- Job: the bed of a french fry cutter. It centres a raw potato and guides it to a blade grid.
- Datum: the bed's inside corner line, and the rear support's outer face.
- Supports: two 90° V seats, each 20 mm deep, outer faces 264 mm apart, with a 5 mm radius in the corner.
- Each seat has two M4 threads, one per side, 43 mm up from the corner line and 13 mm in from the outer face. Screw heads are 9 mm across and 1.5 mm high.
- The blade frame stands against the front support's outer face and must not be touched.
- A pusher slides along the V, 2.5 mm off both sides.
- Load: a potato up to 85 mm across, about 0.5 kg.
- Wet, starchy and salty; food contact; wiped by hand.
- 20,000 a year.

The bed must be smooth, rustproof and stiff enough to carry a potato between two seats. One bent sheet of stainless 304, 0.8 mm thick, does this, since the V shape itself gives the stiffness. It is pierced and blanked, bent once, then polished, which also takes the burr off the edges.

The sides are 62 mm wide. An 85 mm potato touches them 42.5 mm from the corner, so it rests well inside the edge. The bend is 5 mm inside and 5.8 mm outside; being larger than the seat's 5 mm corner, it lets the flat sides seat first.

The length of 261 mm stops 1 mm short of the blade frame and 2 mm inside the rear face. The four holes are 5 mm for M4 screws, which leaves room to line up both supports. The low heads pass 1 mm under the pusher. The free corners are rounded, 12 mm at the rear and 3 mm at the front, to spare the hands.

The part in CadQuery (millimetres):

```python
"""Trough. One side lies along x and the other along z; the inside corner is the y axis.

y = 0 is the bed's rear end, 2 mm inside the rear support's outer face. In use the bed is turned 45° about y, so that the V opens upward.
"""

import cadquery as cq

FRAME_Y = 264
TROUGH_T, TROUGH_SIDE, TROUGH_BEND_R, TROUGH_Y, TROUGH_GAP = 0.8, 62, 5, 2, 1
TROUGH_REAR_R, TROUGH_FRONT_R = 12, 3
TROUGH_SCREW_UP, TROUGH_SCREW_IN, TROUGH_HOLE_D = 43, 13, 5
TROUGH_L = FRAME_Y - TROUGH_GAP - TROUGH_Y
TROUGH_HOLES = (TROUGH_SCREW_IN - TROUGH_Y, FRAME_Y - TROUGH_SCREW_IN - TROUGH_Y)

t, side = TROUGH_T, TROUGH_SIDE
trough = (
    cq.Workplane("XZ")
    .moveTo(side, -t)
    .lineTo(side, 0)
    .lineTo(TROUGH_BEND_R, 0)
    .tangentArcPoint((0, TROUGH_BEND_R), relative=False)
    .lineTo(0, side)
    .lineTo(-t, side)
    .lineTo(-t, TROUGH_BEND_R)
    .tangentArcPoint((TROUGH_BEND_R, -t), relative=False)
    .close()
    .extrude(-TROUGH_L)
)
for end, radius in (("<Y", TROUGH_REAR_R), (">Y", TROUGH_FRONT_R)):
    trough = trough.faces(end).edges().filter(lambda e: abs(e.Length() - t) < 1e-6).fillet(radius)

holes_x = [(TROUGH_SCREW_UP, y) for y in TROUGH_HOLES]
holes_z = [(y, TROUGH_SCREW_UP) for y in TROUGH_HOLES]
trough = trough.cut(
    cq.Workplane("XY").pushPoints(holes_x).circle(TROUGH_HOLE_D / 2).extrude(2 * t, both=True)
).cut(
    cq.Workplane("YZ").pushPoints(holes_z).circle(TROUGH_HOLE_D / 2).extrude(2 * t, both=True)
)

result = trough
```
